Three cable bundles, 21, 26 and 16 mm thick, rise loose through the vertical axis of a robot. They leave a fixed steel tube with a plastic lining of 53 mm bore and enter a turret that swings ±167° round it. We need a piece in the turret that keeps the moving bundles off the fixed lining's rim.

Heights count from the upper face of the tube's lip seal, which sits in the turret.
- The fixed tube ends at -1 mm.
- The turret's 72 mm seal bore runs on up to +2 mm.
- A 60 mm bore follows, up to the top of the turret's boss at +9 mm. Above that it is open.

The piece goes in from below, before the seal. It must not creep out when the cables drag on it. Expect some grease and dust. We build 300 a year.

The cables rub here through every swing, so I turn the bush from acetal, which is slippery and has no hard edge to cut a sheath.

Its 50 mm bore stands 1.5 mm inside the fixed lining all round, so the bundles touch the bush first. The three bundles still fit side by side. Both mouths are flared, by 3 mm below and 4 mm above, because the cables lean over them.

The body is 60.1 mm across, a 0.1 mm press in the 60 mm bore. A press fit in plastic may relax, so I don't rely on it alone. A collar 71.8 mm across and 2 mm thick fills the space between the seal and the step in the bore. Once the seal is in, the bush can move neither up nor down. At 13 mm long it stands 4 mm above the boss, which keeps the bundles off the casting's edge.

The model, in FreeCAD:

```python
"""Tube bush."""

import math
import FreeCAD as App
import Part
from FreeCAD import Vector

LEAD = 0.5  # lead-in chamfers
PRESS = 0.1
CENTRE_BEARING = (70, 90, 10)
TUBE_SEAL = (60, 72, 8)
CENTRE_BEARING_Z = 186
BUSH_BORE, BUSH_SEAT, BUSH_COLLAR, BUSH_TOP = 50, 60, 2, 218  # the bundles lie loose in this bush, which keeps them off the standing liner's rim


def polar(r, angle, at=(0, 0)):
    return (at[0] + r * math.cos(math.radians(angle)), at[1] + r * math.sin(math.radians(angle)))


def turned(profile):
    """A revolve of (radius, level) corners."""
    corners = [Vector(r, 0, level) for r, level in profile]
    face = Part.Face(Part.makePolygon(corners + corners[:1]))
    return face.revolve(Vector(0, 0, 0), Vector(0, 0, 1), 360)


TUBE_SEAL_Z = CENTRE_BEARING_Z + CENTRE_BEARING[2] + 1
BUSH_Z = TUBE_SEAL_Z + TUBE_SEAL[2]


def chamfered(profile):
    corners = []
    for before, (r, z, *size), after in zip(profile[-1:] + profile, profile, profile[1:] + profile[:1]):
        steps = [Vector(p[0] - r, p[1] - z, 0).normalize() * size[0] for p in (before, after)] if size else [Vector()]
        corners += [(round(r + step.x, 3), round(z + step.y, 3)) for step in steps]
    return corners


def flare(r, z, way, radius):
    """From an end face at z into a bore that runs along way: three cones that follow a quarter round."""
    return [(round(u, 2), round(z + way * v, 2)) for u, v in (polar(radius, angle, (r + radius, radius)) for angle in (270, 240, 210, 180))]


BUSH_R, BUSH_COLLAR_R, BUSH_LENGTH = (BUSH_SEAT + PRESS) / 2, TUBE_SEAL[1] / 2 - 0.1, BUSH_TOP - BUSH_Z
TUBE_BUSH = chamfered([*flare(BUSH_BORE / 2, 0, 1, 3)[::-1], (BUSH_COLLAR_R, 0, 0.3), (BUSH_COLLAR_R, BUSH_COLLAR), (BUSH_R, BUSH_COLLAR), (BUSH_R, BUSH_LENGTH, LEAD),
                       *flare(BUSH_BORE / 2, BUSH_LENGTH, -1, 4)])

result = turned(TUBE_BUSH)
Part.show(result)
```
